This upright plate holds the thrust end of a fixed magnet rod in a linear motor stage. Heights are from its foot, sideways positions from mid-width.

- Rod axis: 63 mm up. An M10 low-head screw, head 16 × 6 mm, passes through with a spherical washer, 21 mm across with a 15 mm ball radius. The rod must be free to shift 0.2 mm sideways and tilt while being aligned. Screw and washer stay below the outer face.
- Inner face: takes a flat 21 mm seat around the screw. A stop pin with an 8 mm head strikes it 27 mm to one side, 39 mm up.
- Base: a seat 27.5 mm long in the thrust direction, open at the base's end. In a row 13.5 mm from that end stand two 5 mm dowels at ±12 mm, 9 mm high, and three M6 screws at 0 and ±24 mm, 14.8 mm high.
- Outer face: M6 on a 35 mm square about the rod, with 9 mm centring sleeves.
- Thrust: 585 N either way.
- Room: 70 mm wide, 95 mm high.
- Chips and splashes; 150 a year.

Thrust 63 mm above the foot tries to tip the plate. With 27 mm of thickness the screws lie 13 mm from either chamfered edge, so each carries 585 × 63 / 13 / 3 = 945 N, which M6 bears easily. The thickness also leaves 0.5 mm to the step of the seat, so only the dowels place the plate.

It is milled from 6061-T6 and anodised. A 23 mm recess, 14 mm deep, hides the screw head. Its floor has a 120° cone, 19 mm wide, which the washer's ball touches on a 15 mm circle. The 12 mm hole leaves the M10 screw room to tilt, the washer's 10.5 mm bore lets it shift, and 11 mm of metal remains behind the cone.

One dowel enters a round hole. The other enters a slot, 6 × 5.05 mm, pointing at the first: it stops rotation without fighting over the spacing. The M6 threads in the foot are 17 mm deep for screws that enter 14.8 mm.

CAD program (FreeCAD, mm):

```python
"""Front plate."""

import math
import FreeCAD as App
import Part
from FreeCAD import Vector

PITCH = {2.5: 0.45, 3: 0.5, 5: 0.8, 6: 1.0, 10: 1.5}  # ISO metric coarse
EDGE = 0.5  # chamfer on outer edges, spigots and bores
MOUTH = 0.3  # chamfer on tapped and reamed holes
RUN_OUT = 3  # pitches of tap drill under a blind thread
KIT_GRID, KIT_THREAD = 35, 6  # the kit's interface: M6 on a square grid
KIT_SEAT_D, KIT_SEAT_DEPTH = 9, 2  # H7 seats for 9 mm centring sleeves
DOWEL_D = 5
DOWEL_HOLE_DEPTH, REAM_RUN_OUT, REAM_STOCK = 10, 2, 0.2
FOOT_SCREW = 6
FOOT_THREAD_DEPTH = 17
WIDTH = 65
AXIS_Z = 75  # the motor's axis
PLATE_SEAT_Z = 12
PLATE_T, PLATE_TOP = 27, 106
PLATE_HEIGHT, PLATE_AXIS = PLATE_TOP - PLATE_SEAT_Z, AXIS_Z - PLATE_SEAT_Z
PLATE_SCREW_Y, PLATE_DOWEL_Y = (-24, 0, 24), (-12, 12)
PLATE_SLOT_LENGTH, PLATE_SLOT_WIDTH = DOWEL_D + 1, DOWEL_D + 0.05  # one dowel places a plate; the other, in a slot, only clocks it
PLATE_THREAD_DEPTH = 16
PLATE_RECESS_D, PLATE_HOLE_D = 23, 12  # the hole is oversize, so that the rod finds its own place
FRONT_RECESS_DEPTH, FRONT_CONE_D = 14, 19
KIT_SQUARE = [(i * KIT_GRID / 2, j * KIT_GRID / 2) for i, j in ((-1, -1), (1, -1), (1, 1), (-1, 1))]
CONE_ANGLE = 120
CONE_SLOPE = math.tan(math.radians(90 - CONE_ANGLE / 2))
X_AXIS = Vector(1, 0, 0)
Z_AXIS = Vector(0, 0, 1)


# Each hole enters at point p and runs along way.
def chamfered_hole(p, way, d, depth, lead=MOUTH):
    return [
        Part.makeCylinder(d / 2, depth, p, way),
        Part.makeCone(d / 2 + lead, d / 2, lead, p, way),
    ]


def plain_hole(p, way, d, depth):
    return [Part.makeCylinder(d / 2, depth, p, way)]


def tapped_hole(p, way, d, depth):
    return chamfered_hole(p, way, d, depth) + plain_hole(p, way, d - PITCH[d], depth + RUN_OUT * PITCH[d])


def dowel_hole(p, way, depth=DOWEL_HOLE_DEPTH):
    return chamfered_hole(p, way, DOWEL_D, depth) + plain_hole(p, way, DOWEL_D - REAM_STOCK, depth + REAM_RUN_OUT)


def kit_hole(p, way, depth):
    """An M6 thread under a seat for a centring sleeve."""
    return chamfered_hole(p, way, KIT_SEAT_D, KIT_SEAT_DEPTH) + tapped_hole(p, way, KIT_THREAD, depth)


def slot(x, y, length, width, depth):
    """A slot along Y, up from z = 0."""
    r = width / 2
    c = (length - width) / 2
    a, b = Vector(x + r, y - c, 0), Vector(x + r, y + c, 0)
    d, e = Vector(x - r, y + c, 0), Vector(x - r, y - c, 0)
    wire = Part.Wire([
        Part.LineSegment(a, b).toShape(),
        Part.Arc(b, Vector(x, y + length / 2, 0), d).toShape(),
        Part.LineSegment(d, e).toShape(),
        Part.Arc(e, Vector(x, y - length / 2, 0), a).toShape(),
    ])
    return Part.Face(wire).extrude(Vector(0, 0, depth))


recess_depth = FRONT_RECESS_DEPTH
cone_d = FRONT_CONE_D

plate = Part.makeBox(PLATE_T, WIDTH, PLATE_HEIGHT, Vector(0, -WIDTH / 2, 0))
plate = plate.makeChamfer(EDGE, [e for e in plate.Edges if abs(e.CenterOfMass.x - PLATE_T / 2) < 0.01])
plate = plate.makeChamfer(EDGE, [e for e in plate.Edges if abs(e.CenterOfMass.x - PLATE_T / 2) > PLATE_T / 2 - 0.01])

holes = []
for y, z in KIT_SQUARE:
    p = Vector(0, y, PLATE_AXIS + z)
    holes += kit_hole(p, X_AXIS, PLATE_THREAD_DEPTH)
    holes += plain_hole(p, X_AXIS, KIT_THREAD - PITCH[KIT_THREAD], PLATE_T)

p = Vector(0, 0, PLATE_AXIS)
holes += chamfered_hole(p, X_AXIS, PLATE_RECESS_D, recess_depth, EDGE)
holes += plain_hole(p, X_AXIS, PLATE_HOLE_D, PLATE_T)
holes.append(Part.makeCone(cone_d / 2, 0, cone_d / 2 * CONE_SLOPE, Vector(recess_depth, 0, PLATE_AXIS), X_AXIS))

for y in PLATE_SCREW_Y:
    holes += tapped_hole(Vector(PLATE_T / 2, y, 0), Z_AXIS, FOOT_SCREW, FOOT_THREAD_DEPTH)
for y in PLATE_DOWEL_Y:
    holes += dowel_hole(Vector(PLATE_T / 2, y, 0), Z_AXIS)
holes.append(slot(PLATE_T / 2, PLATE_DOWEL_Y[1], PLATE_SLOT_LENGTH, PLATE_SLOT_WIDTH, DOWEL_HOLE_DEPTH))

for hole in holes:
    plate = plate.cut(hole)

result = plate.removeSplitter()
Part.show(result)
```
